On each side of a fishing seat box, a moulded shell hides the upright tube that carries the seat. The shell is open towards the tackle tray. This part covers the front of that opening so that tackle and line don't catch on the tube.

- The tube is 30 mm round and upright, with two 4.3 mm holes in its inboard side, 50 mm apart. Datum: the lower hole, with distances to the rear and up.
- Inside the shell there is room from 22 mm in front of the datum and from 24 mm below it. The lower edge runs from (29, -24) to (54, 6), then climbs rearwards at 1 in 2. The upper edge climbs rearwards from (-22, 116) at 9 in 10.
- A cross tube passes 133 mm above the datum, between 72 and 100 mm to the rear.
- It carries no working load, only knocks: take 10 N at the far corner.
- Rain, mud and sun. One shape for both sides, 6,000 a year, with no formed sheet.

The plate only has to close a gap and take a knock, so it is flat 1.5 mm 5052-H32 sheet, laser cut and anodised black. Being flat and plain on both faces, it fits either side of the box.

Two 4.3 mm holes match the tube's, for 4 mm blind rivets. The outline follows the shell's opening and stops 128 mm above the lower hole, 5 mm short of the cross tube. Its corners have a 5 mm radius, so they don't snag line or hands.

The plate hangs 150 mm to the rear of its rivets. A 10 N knock at that end makes 1,500 N mm at the rivet line. The flat sheet touches the round tube only along a line, so the two rivet heads alone keep it from tipping, and the bending gathers round them. Counting 25 mm of sheet at each rivet, less its hole, leaves about 41 mm: 1,500 / (41 x 1.5² / 6) = 98 MPa, about half the alloy's yield of some 190 MPa. With half the 8 mm head as the lever, each rivet is pulled with about 1,500 / (2 x 4) = 190 N, against a strength of roughly 1 kN. Two slots, 56 x 8 mm and set at 27 degrees, break up the surface.

The model, in OpenSCAD:

```openscad
// Cover plate, seen from the side: x runs to the rear and y up. The datum, the lower rivet hole, is at (0, 205).

$fn = 96;

RIVET_HOLE = 4.3;
SHEET = 1.5;
COVER_RIVETS = [[0, 205], [0, 255]];
PLATE = [[-18, 187], [25, 187], [50, 214], [150, 264], [108, 333], [25, 333], [-18, 312]];
PLATE_SLOTS = [[60, 262], [60, 296]];
PLATE_SLOT = [56, 8];  // overall length, width
PLATE_SLOT_ANGLE = 27;
CORNER_R = 5;

module outline() {
    // outer corners, then the inner one
    offset(r = CORNER_R) offset(delta = -CORNER_R)
        offset(r = -CORNER_R) offset(delta = CORNER_R)
            polygon(PLATE);
}

module slot(length, width) {
    hull()
        for (side = [-1, 1])
            translate([side * (length - width) / 2, 0])
                circle(d = width);
}

module plate() {
    linear_extrude(SHEET)
        difference() {
            outline();
            for (p = PLATE_SLOTS)
                translate(p)
                    rotate(PLATE_SLOT_ANGLE)
                        slot(PLATE_SLOT[0], PLATE_SLOT[1]);
            for (p = COVER_RIVETS)
                translate(p)
                    circle(d = RIVET_HOLE);
        }
}

plate();
```
